A robot's wire feeder is at welding potential, about 27 V at 250 A and commonly 60 to 80 V before the arc strikes, and stands on an earthed steel bracket. We need the piece that keeps the two apart. Take the middle of the four M6 foot screws as datum; they form a rectangle 110 mm lengthwise by 104 mm across. The bracket is 5 mm thick. It ends 75 mm behind the datum and 68 mm to each side, and runs on forward. Its window reaches from 42 mm behind to 56 mm ahead, and 41 mm to each side. The feeder's foot ends 92 mm ahead. Wire, current and gas enter from below through the window, between 32 mm behind and 47 mm ahead, and within 32 mm of the centre line. Insulating bushes with an 8.8 mm hub, 7 mm long, come up through the bracket. The feeder weighs 6 kg. Metal dust settles everywhere. 3,000 a year.

Dust can bridge a bare edge, so the plate must reach past the steel wherever feeder and bracket come close. I make it 180 by 150 mm. It stands out 7 mm beyond the bracket at the rear and on both sides, and 6 mm beyond the feeder's foot in front. Its window, 86 by 72 mm, is smaller than the bracket's, so 5 to 6 mm of plastic covers the steel edge all round and the three inlets still pass.

The thickness follows from the bushes. Their 7 mm hubs rise 2 mm above the 5 mm bracket, so a 3 mm plate keeps them 1 mm short of the feeder and the screws clamp on the plate. The four holes are 9 mm, to take the hubs.

Acetal insulates, takes up little water and bears the clamping. A flat shape like this is laser-cut from sheet, with no tool to pay for.

The model, in CadQuery:

```python
"""Feeder insulator.

x points forward, y to the left and z up. The middle of the four foot screws lies at x = -140, y = 2,
and the top of the bracket, on which the plate rests, at z = 82.
"""

import cadquery as cq


SHELF_TOP = 77
FEEDER_BRACKET_THICKNESS = 5
FEEDER_MAT, FEEDER_MAT_WINDOW, FEEDER_MAT_THICKNESS = (-222, -42, -73, 77, 10), (-176, -90, -34, 38, 12), 3  # the feeder's drive is at welding potential
FEEDER_FOOT = SHELF_TOP + FEEDER_BRACKET_THICKNESS + FEEDER_MAT_THICKNESS
FEEDER_BUSH_HOLE = 9
FEEDER_BOLTS = [(x, y) for x in (-195, -85) for y in (-50, 54)]


def oblong(u0, u1, v0, v1, radius):
    """A block as thick as the mat, with its upright edges rounded."""
    return (
        cq.Workplane("XY")
        .box(u1 - u0, v1 - v0, FEEDER_MAT_THICKNESS, centered=False)
        .edges("|Z")
        .fillet(radius)
        .translate((u0, v0, FEEDER_FOOT - FEEDER_MAT_THICKNESS))
    )


plate = oblong(*FEEDER_MAT).cut(oblong(*FEEDER_MAT_WINDOW))
bush_holes = (
    cq.Workplane("XY", origin=(0, 0, FEEDER_FOOT))
    .pushPoints(FEEDER_BOLTS)
    .circle(FEEDER_BUSH_HOLE / 2)
    .extrude(-FEEDER_MAT_THICKNESS)
)

result = plate.cut(bush_holes)
```
